A wire feeder on a welding robot's arm is at welding voltage, up to 36 V, and has to be kept apart from the metal shelf below it. The feeder's foot is 202 × 88 mm. Four M6 screws come up through the shelf into insulated threads in the foot, on a rectangle of 156 × 64 mm whose centre lies 9 mm behind the foot's centre along its length and on its middle line across. The shelf is flat, 284 × 124 mm. Design the separating piece for a load of 100 N, shaking with the arm, and for metal dust that settles on everything. The yearly need is 1,500.

Dust is the real risk, because it can build a conducting path over an edge. A thick plate answers that better than a thin film: 12.7 mm of acetal puts at least that distance between feeder and shelf along every side. Acetal takes up little water, so it keeps insulating in damp air, and it is stiff enough to stay tight under four screws.

The plate is 208 × 96 mm. It stands out 2 mm at the rear of the feeder's foot and 4 mm on the other sides. The four holes are 13 mm wide, which leaves 3.5 mm of air round each M6 screw. The load of 100 N over this area is negligible.

A flat outline with four holes needs no mould, so it is routed from plate. A laser would leave a tapered edge at this thickness, and acetal burns easily under it and gives off formaldehyde. The corners have a 6 mm radius.

The part in build123d (millimetres):

```python
"""Feeder insulator. It lies on the shelf at z = 0, with the feeder's rear toward +X; the centre of the feeder's foot is at x = -21, y = 2."""

from collections import namedtuple
from build123d import *

Holes = namedtuple("Holes", "face level places d depth kind pitch", defaults=["clear", None])


def grid(us, vs):
    return [(u, v) for u in us for v in vs]


def oblong(u0, u1, v0, v1, radius=0):
    return [(u0, v0, radius), (u1, v0, radius), (u1, v1, radius), (u0, v1, radius)]


CLEAR = {3: 3.4, 4: 4.5, 5: 5.5, 6: 6.6, 8: 9, 10: 11, 12: 13.5}
SHEET = 3.04
THICK = 12.7
FEEDER_HOLES = Holes("-Z", -SHEET, grid((-90, 66), (-30, 34)), CLEAR[6], SHEET + THICK)
FEEDER_PAD = oblong(-126, 82, -46, 50, 6)


def sketch(outline, plane=Plane.XY):
    """A polygon whose corners are rounded where they name a radius."""
    area = sum(a[0] * b[1] - b[0] * a[1] for a, b in zip(outline, [*outline[1:], outline[0]]))
    with BuildSketch(plane) as drawn:
        Polygon(*[corner[:2] for corner in (outline if area > 0 else outline[::-1])], align=None)
        for u, v, *radius in outline:
            if any(radius):
                fillet(drawn.vertices().sort_by_distance((u, v, 0))[0], radius[0])
    return drawn.sketch


def plate(outline, thickness, *holes):
    """A flat piece on z = 0; holes: (diameter, places)."""
    face = sketch(outline)
    with BuildSketch() as blank:
        add(face)
        for d, places in holes:
            with Locations(*places):
                Circle(d / 2, mode=Mode.SUBTRACT)
    extrude(blank.sketch, thickness)


with BuildPart() as insulator:
    plate(FEEDER_PAD, THICK, (13, FEEDER_HOLES.places))

result = insulator.part
```
